- White ring round the lens of a toy drone's camera. It also keeps the black lens surround in place.
- Origin: centre of the camera's flat front face; z forward; mm.
- Camera face: ABS, 41 square with rounded corners, and four holes 1.7 across, right through the face and the bosses behind it, 2.4 in all, evenly spaced at radius 15.3. It is left unpainted under the ring.
- Lens surround: a flange 26.8 across and 0.9 thick lies on the face; above it the rim is 25.1 across and reaches z 2.2.
- Loads: only handling, and knocks from landings.
- 100,000 a year.

Moulding the ring in white ABS gives the colour without paint, and ABS glues well to the housing.

It is 34 mm across at the face and slopes in to 31.5 mm at the front, 2.6 mm high. That stands 0.4 mm proud of the surround's rim, so a knock meets the ring first. The front edges are rounded 0.4 mm.

The 25.3 mm bore fits round the rim with 0.1 mm to spare. Behind it a step 0.9 mm deep takes the surround's flange and traps it against the camera, so the surround needs no glue or screws of its own.

Four pegs, 1.5 mm across and 2.2 mm long, centre the ring while the glue sets. Their holes are open at the back, so the ring seats on its face and not on the pegs. They are 0.2 mm shorter than the holes, so they don't stand out inside the camera. A small chamfer helps them in.

The model, in build123d:

```python
"""Bezel."""

import math
from build123d import *

DRAFT = 0.6
BEZEL_D, BEZEL_BASE_D, BEZEL_BORE, BEZEL_H = 31.5, 34, 25.3, 2.6
BEZEL_PEG_R, BEZEL_PEG_D = 15.3, 1.5


def slope(angle):
    return math.tan(math.radians(angle))


def peg(d, root, tip, taper=DRAFT, mode=Mode.ADD):
    """A round boss or core pin along z: d across at its tip, wider by the draft toward its root."""
    ends = (d / 2 + abs(tip - root) * slope(taper), d / 2)
    with Locations((0, 0, (root + tip) / 2)):
        if taper:
            Cone(*(ends if tip > root else ends[::-1]), abs(tip - root), mode=mode)
        else:
            Cylinder(d / 2, abs(tip - root), mode=mode)


SURROUND_R, SURROUND_FLANGE = 13.4, 0.9

with BuildPart() as bezel:
    with BuildSketch(Plane.XZ) as profile:
        Polygon((SURROUND_R + 0.15, 0), (BEZEL_BASE_D / 2, 0), (BEZEL_BASE_D / 2 - 0.05, 0.5), (BEZEL_D / 2, BEZEL_H), (BEZEL_BORE / 2 + 0.05, BEZEL_H),
                (BEZEL_BORE / 2, SURROUND_FLANGE), (SURROUND_R + 0.1, SURROUND_FLANGE), align=None)
        fillet(profile.vertices().group_by(Axis.Y)[-1], 0.4)
    revolve(axis=Axis.Z)
    with PolarLocations(BEZEL_PEG_R, 4):
        peg(BEZEL_PEG_D, 0, -2.2, 0)
    chamfer(bezel.edges().group_by(Axis.Z)[0], 0.25)

result = bezel.part
```
